Two angular contact bearings hold the driven end of a robot's ball screw; this piece holds the bearings in a frame plate. Datum: the plate's inner face.
- Bearings: 62 mm outside, two of 17 mm side by side, starting 14 mm in front of the face.
- Plate: 20 mm thick, 70 mm bore, six M6 threads on 84 mm.
- A cover closes the front on the same six screws. Its 62 mm spigot enters 2 mm and clamps the outer rings; the rest of the cover stands 0.2 mm clear of this piece.
- Thrust 5.4 kN, 14 kN at peak, in both directions.
- A 38 mm lock nut turns behind the bearings.
- Room: 49.4 mm radius in front of the plate, where a motor's corner comes when its belt is slackened, and 9 mm beyond its far face, where a pulley turns. The slide's saddle passes 51 mm above the axis.
- Yearly: 200.

Turning suits a round part whose bore, body and flange must share one axis. C45 bar machines cleanly and is strong enough.

The bearings take 34 mm and the cover's spigot 2, so the 62 mm bore is 36 deep. It ends in a 5 mm lip with a 54 mm hole, wide enough for the lock nut. At 14 kN the lip shears at 14,000 / (π × 62 × 5) = 14 MPa. The body is 69.97 mm across for the 70 mm seat, which leaves a wall of 4 mm; the same thrust stretches it by about 17 MPa. The cover's screws load both more, because their pull goes through the outer rings into lip and body: six M6 at about 10 kN each, with the thrust on top, make at most 74 kN. That is 76 MPa of shear in the lip and 90 MPa in the wall, and C45 yields at about 300 MPa in tension and 170 in shear. The lip ends 5 mm beyond the plate, 4 short of the pulley.

The flange is 98 mm across and 16 thick, with six 6.6 mm holes. Its edge clears the slackened motor by 0.4 mm, so it can't grow. Long screws pass through cover and flange together.

The model, in FreeCAD:

```python
"""Reach housing. The bearings start at z = 0, 14 mm in front of the plate's inner face; z points away from the plate."""

import math
import FreeCAD as App
import Part
from FreeCAD import Vector


def polar(radius, angle):
    return radius * math.cos(math.radians(angle)), radius * math.sin(math.radians(angle))


CLEAR = {3: 3.4, 4: 4.5, 5: 5.5, 6: 6.6, 8: 9, 10: 11, 12: 13.5, 20: 22}
bearing, width, wall = 62, 17, 4
seat, bolt, bolt_pcd, bolt_start, play = 14, 6, 84, 0, 0.03


def circle_of(pcd, count, z=0, start=0):
    return [Vector(*polar(pcd / 2, start + 360 * k / count), z) for k in range(count)]


def drill(shape, places, d, depth):
    return shape.cut([Part.makeCylinder(d / 2, depth, place, Vector(0, 0, -1)) for place in places])


def eased(profile):
    """Points (r, z) of a turned section; a third number is the chamfer at that corner."""
    points = []
    for k, (r, z, *size) in enumerate(profile):
        if not size:
            points.append((r, z))
            continue
        for other in (profile[k - 1], profile[(k + 1) % len(profile)]):
            share = size[0] / math.hypot(other[0] - r, other[1] - z)
            points.append((r + (other[0] - r) * share, z + (other[1] - z) * share))
    return points


def turned(*profile):
    points = [Vector(r, 0, z) for r, z in eased(profile)]
    section = Part.Face(Part.makePolygon(points + points[:1]))
    return section.revolve(Vector(0, 0, 0), Vector(0, 0, 1), 360)


bore, body, rim, floor = bearing / 2, bearing / 2 + wall - play / 2, bolt_pcd / 2 + bolt + 1, -2 * width
housing = turned((bore - 4, floor - 5), (body, floor - 5, 1), (body, -seat), (rim, -seat, 0.5), (rim, 2, 0.5), (bore, 2, 1), (bore, floor), (bore - 4, floor))
housing = drill(housing, circle_of(bolt_pcd, 6, 2, bolt_start), CLEAR[bolt], seat + 2)

result = housing
Part.show(result)
```
